Design the bar that carries the twist-and-pull grip of a trolling motor. Distances run forward from the column's axis.

It turns in 20.2 mm bearings at -14.5, 67 and 128 mm and a 20.3 mm ring near 154 mm. The bearing at 67 is 14 mm wide and must also locate the bar lengthwise. At the aft end, -18 mm, a plug 13.75 mm across and 24 mm long drives the speed switch; a 3 mm pin at 0 joins it to the bar.

The grip's tube is 20.3 mm inside. Pushed in, it starts at 170 mm, and a 4 mm pin crosses it at 196 mm. It must slide out by 150 mm, stay where it is left, never pull off, and always pass the twist. The hand's middle is then at 528 mm and may push down with 150 N, at any angle of twist. Spray and sun; 30,000 a year.

A 20 x 3 mm tube of 6061-T6 suits the bearings, and its 14 mm bore takes the switch's plug. It is sawn from extruded stock, turned and milled.

The grip's pin runs in a slot through both walls, 4.2 mm wide and 150 mm between its end centres. The slot passes the twist, and its ends stop the grip both ways. It also weakens the tube most when it faces sideways, for it then parts the tube into an upper and a lower half that bend singly as well as together. With the grip out, 150 N makes 39 N m at the slot's middle, or 65 MPa. Each half also carries 75 N over 75 mm to the slot's inner end, which makes 5.6 N m on its own modulus of 78 mm3 and adds 72 MPa. That is about 137 MPa in all, against a yield of 240. When the slot faces up and down, the 50 N m at its inner end makes 118 MPa.

The tube runs to 412 mm, so the extended grip, which then starts at 320 mm, still overlaps it by 92 mm. Near the tip, at 400 mm, a groove with a 16.7 mm root holds a 2 mm O-ring. The grip's bore squeezes it by a tenth, and that friction keeps the reach.

Two grooves for standard 20 mm circlips lie on either side of the bearing at 67 mm and locate the tube. A 3 mm cross hole takes the plug's pin.

The model, in CadQuery:

```python
"""Tiller shaft."""

import cadquery as cq

SADDLES = (67, 128)
SADDLE_W = 14
TILLER_D = 20
TILLER_WALL = 3
TILLER_AFT = -18
TILLER_L = 430
CLIP_ROOT, CLIP_W, FRICTION_X, FRICTION_ROOT, FRICTION_W = 19, 1.3, 400, 16.7, 2.6  # the friction ring is squeezed by a tenth
CLIPS = [SADDLES[0] + side * (SADDLE_W / 2 + 0.2 + CLIP_W / 2) - CLIP_W / 2 for side in (-1, 1)]  # on both sides of the aft saddle
KEY_X = 196
KEY_SLOT = 4.2
EXTENSION = 150
COUPLER_PIN = 3


def groove(root, start, end):
    """A ring around the shaft that cuts a groove down to the root diameter."""
    return cq.Workplane("YZ", origin=(start, 0, 0)).circle(root).circle(root / 2).extrude(end - start)


shaft = (
    cq.Workplane("YZ", origin=(TILLER_AFT, 0, 0))
    .circle(TILLER_D / 2)
    .extrude(TILLER_L)
    .faces(">X")
    .edges()
    .chamfer(1)
)
bore = cq.Workplane("YZ", origin=(TILLER_AFT, 0, 0)).circle(TILLER_D / 2 - TILLER_WALL).extrude(TILLER_L)
shaft = shaft.cut(bore)

for x in CLIPS:
    shaft = shaft.cut(groove(CLIP_ROOT, x, x + CLIP_W))  # DIN 471
shaft = shaft.cut(groove(FRICTION_ROOT, FRICTION_X - FRICTION_W / 2, FRICTION_X + FRICTION_W / 2))

coupler_pin = cq.Workplane("XY").circle(COUPLER_PIN / 2).extrude(TILLER_D, both=True)
key_slot = (
    cq.Workplane("XY")
    .center(KEY_X + EXTENSION / 2, 0)
    .slot2D(EXTENSION + KEY_SLOT, KEY_SLOT)
    .extrude(TILLER_D, both=True)
)

result = shaft.cut(coupler_pin).cut(key_slot)
```
